- One of two rails on which a small model rover stands and from which it rolls off. The rover weighs about 0.2 kg.
- Datum: the first of two M3 screws that go up into a nylon beam, at the beam's underside. The second is 14 mm further out. The beam reaches from 6 mm behind the first screw to 20 mm in front, and 6 mm outward to the side.
- The wheels are 33 mm in diameter. They stand level with the beam's underside, 44 and 158 mm out. Across the rail they cover 4 mm inward to 7 mm outward of the screws' line.
- The rail must keep the wheels from running off sideways.
- A 1.5 mm wire stay hooks in from the outer side, 140 mm out and 6.3 mm up. A nylon fork, 12 mm long and 4.5 mm wide, is glued to the rail's outer side astride the wire and keeps the hook in.
- Visible and touched by hand. Three a year.

A floor to roll on and a guard at the side make an angle section. It is cut from 1 mm 5052-H32, an alloy that bends without cracking, and folded once.

The flange is 16 mm wide: from 7 mm inside the screws' line to 9 mm outside. The wheels keep 3 mm from its inner edge. The web stands 1 mm beyond them, and the bend's inner radius of 1 mm ends just where they begin, so they run on the flat.

The rail is 178 mm long and ends 14 mm past the outer axle. The web is 12 mm high, and its outer top corner is cut back by 6 mm.

A 1.8 mm hole in the web takes the stay, which holds up the free end. Two 3.6 mm holes in the flange give the screws some play. A row of ten 5 mm holes runs along the web. The edges are chamfered by 0.2 mm all round, because hands touch them: with only the long ones broken, those at both ends and along the cut-back corner would stay sharp. The other three corners, two on the flange and one on the web, would be square, and are rounded to a radius of 2 mm.

CAD program (CadQuery, mm):

```python
"""Rear rail.

The origin is at the inner end, on the web's outer face and the flange's underside; x runs out along the rail, y to the outer side, z up.
The first screw, at the beam's underside, is at (6, -9, 1). Places along and across are given from the whole model's middle, where this origin
is at x = 128, y = 56.
"""

import cadquery as cq

STAY_D = 1.5
RAIL_X, RAIL_Y, RAIL_Z, RAIL_W, RAIL_H, RAIL_T = (128, 306), 56, 79, 16, 12, 1
RAIL_HOLE_D, RAIL_HOLE_PITCH, RAIL_HOLE_COUNT, RAIL_HOLE_FROM, RAIL_HOLE_UP = 5, 10, 10, 168, 7.3
RAIL_NOSE = 6
RAIL_CORNER_R = 2
RAIL_CHAMFER = 0.2  # breaks the edges all round
RAIL_SCREWS, RAIL_SCREW_Y, RAIL_SCREW_HOLE = (134, 148), 47, 3.6
RAIL_STAY = ((169, 175), (274, RAIL_Z + RAIL_HOLE_UP))
RAIL_WEB_HOLES = [*((RAIL_HOLE_FROM + k * RAIL_HOLE_PITCH, RAIL_HOLE_D) for k in range(RAIL_HOLE_COUNT)), (RAIL_STAY[1][0], STAY_D + 0.3)]

length = RAIL_X[1] - RAIL_X[0]
nose = (
    cq.Workplane("XZ")
    .polyline([(length, RAIL_H), (length - RAIL_NOSE, RAIL_H), (length, RAIL_H - RAIL_NOSE)])
    .close()
    .extrude(RAIL_T, both=True)
)
rail = (
    cq.Workplane("YZ")
    .moveTo(-RAIL_W, 0)
    .lineTo(-2 * RAIL_T, 0)
    .tangentArcPoint((0, 2 * RAIL_T), relative=False)
    .lineTo(0, RAIL_H)
    .lineTo(-RAIL_T, RAIL_H)
    .lineTo(-RAIL_T, 2 * RAIL_T)
    .tangentArcPoint((-2 * RAIL_T, RAIL_T), relative=False)
    .lineTo(-RAIL_W, RAIL_T)
    .close()
    .extrude(length)
    .edges()
    .filter(lambda edge: edge.Length() < 1.1 * RAIL_T)
    .fillet(RAIL_CORNER_R)  # all four corners; the nose cut then takes one away
    .cut(nose)
    # Left out are the edges across the sheet, as short as it is thick, and the bend's lines, which alone run the whole length
    .edges()
    .filter(lambda edge: 1.1 * RAIL_T < edge.Length() < length - RAIL_T)
    .chamfer(RAIL_CHAMFER)
)
for x, d in RAIL_WEB_HOLES:
    rail = rail.cut(cq.Workplane("XZ", origin=(x - RAIL_X[0], 0, RAIL_HOLE_UP)).circle(d / 2).extrude(RAIL_T, both=True))
rail = rail.cut(
    cq.Workplane("XY")
    .pushPoints([(x - RAIL_X[0], RAIL_SCREW_Y - RAIL_Y) for x in RAIL_SCREWS])
    .circle(RAIL_SCREW_HOLE / 2)
    .extrude(RAIL_T, both=True)
)

result = rail
```
